A drone's 4.5 kg battery lies on a flat tray under two straps. It needs an end stop at front and rear so that it cannot creep lengthwise.

Datum: the tray's top, midway between two M3 screws at x = ±46, y = 0, which thread into posts below; y points away from the battery. The battery's end face is at y = −8, give or take 0.5 mm between packs. It is 146 mm wide, 246 mm long and starts 1 mm above the tray. Connector flanges begin at y = 8.7.

To change the pack, the user lifts its front by 4° about the far lower edge and draws it out over the front stop, which stays in place.

Worst load: 2 g along the pack, 88 N on one stop. Outdoor temperatures, −15 to +50 °C. Quantity: 80 a year.

Height is the first limit. Lifted by 4°, the pack's front edge rises 246 × sin 4° = 17 mm, so a stop 12 mm high lets it pass.

The part is an angle, 104 mm long, with a 3 mm base and a 3 mm wall. Its face stands at y = −6.5, 1.5 mm from a nominal pack, so the two stops are 249 mm apart. The base ends at y = 6.5, clear of the connectors.

88 N at half height bends the wall with about 300 N mm, or 2 MPa. Two ribs stiffen the corner. A 1.5 mm chamfer on the wall's top edge leads the pack down into place.

The screw holes are round, 3.4 mm wide, so that the screws themselves hold the stop. Slots that let the face move 1 mm either way of y = −7.5 would suit one pack, but not the spread between packs: set close to the shortest, the two stops would stand 2 mm too near for the longest. The 88 N would also push the stop along its slots, where only friction holds it. At a friction coefficient of 0.2 each screw would have to clamp with 220 N, or 23 MPa on the 9.6 mm² of PA12 under a 5.7 mm head. At 50 °C the plastic creeps and the grip fades; with a nominal pack the stop could then slide 1.7 mm before the slots' ends met the screws. In round holes it can shift by their 0.4 mm of play at most. Each screw then takes 44 N, which presses on 3 × 3 mm of PA12 with 5 MPa.

The pack's length is made up on the pack. Its designer is asked to build up each pack's ends with adhesive rubber strip to 249 mm overall, 1.5 mm at each end of a nominal pack and 1 mm at each end of the longest, so that every pack fits the same two stops. Without the strip a nominal pack has 3 mm of play. As its front is lifted, the pack's rear face leans into the rear stop and needs up to 0.2 mm more room between the walls; the rubber gives way by that much.

PA12 does not conduct. Sintering makes base, wall and ribs in one piece without a tool.

The model, in FreeCAD:

```python
"""Battery stop. An angle that the pack's end bears on, held by the two tray screws at that end; its holes are round, so that the screws take the pack's push."""

import FreeCAD as App
import Part
from FreeCAD import Vector

M3_CLEAR = 3.4
PACK_RUBBER = 1.5  # strip on each end of a nominal pack
END_POST = (46, 131)
BATTERY = (146, 246, 66)
STOP_W, STOP_L, STOP_H, STOP_T = 104, 13, 12, 3


def prism(x, width, points):
    """A profile of (y, z) points, extruded along X from x."""
    corners = [Vector(x, y, z) for y, z in points]
    return Part.Face(Part.makePolygon(corners + corners[:1])).extrude(Vector(width, 0, 0))


face = BATTERY[1] / 2 + PACK_RUBBER - END_POST[1]
piece = prism(-STOP_W / 2, STOP_W, [
    (face, 0),
    (face + STOP_L, 0),
    (face + STOP_L, STOP_T),
    (face + STOP_T, STOP_T),
    (face + STOP_T, STOP_H),
    (face + 1.5, STOP_H),
    (face, STOP_H - 1.5),
])
ribs = [
    prism(x - 1, 2, [(face + 1, 1), (face + STOP_L, 1), (face + STOP_L, STOP_T), (face + STOP_T, STOP_H - 2), (face + 1, STOP_H - 2)])
    for x in (-STOP_W / 3, STOP_W / 3)
]
piece = piece.multiFuse(ribs).removeSplitter()
for x in (-END_POST[0], END_POST[0]):
    piece = piece.cut(Part.makeCylinder(M3_CLEAR / 2, STOP_T + 2, Vector(x, 0, -1)))

result = piece
Part.show(result)
```
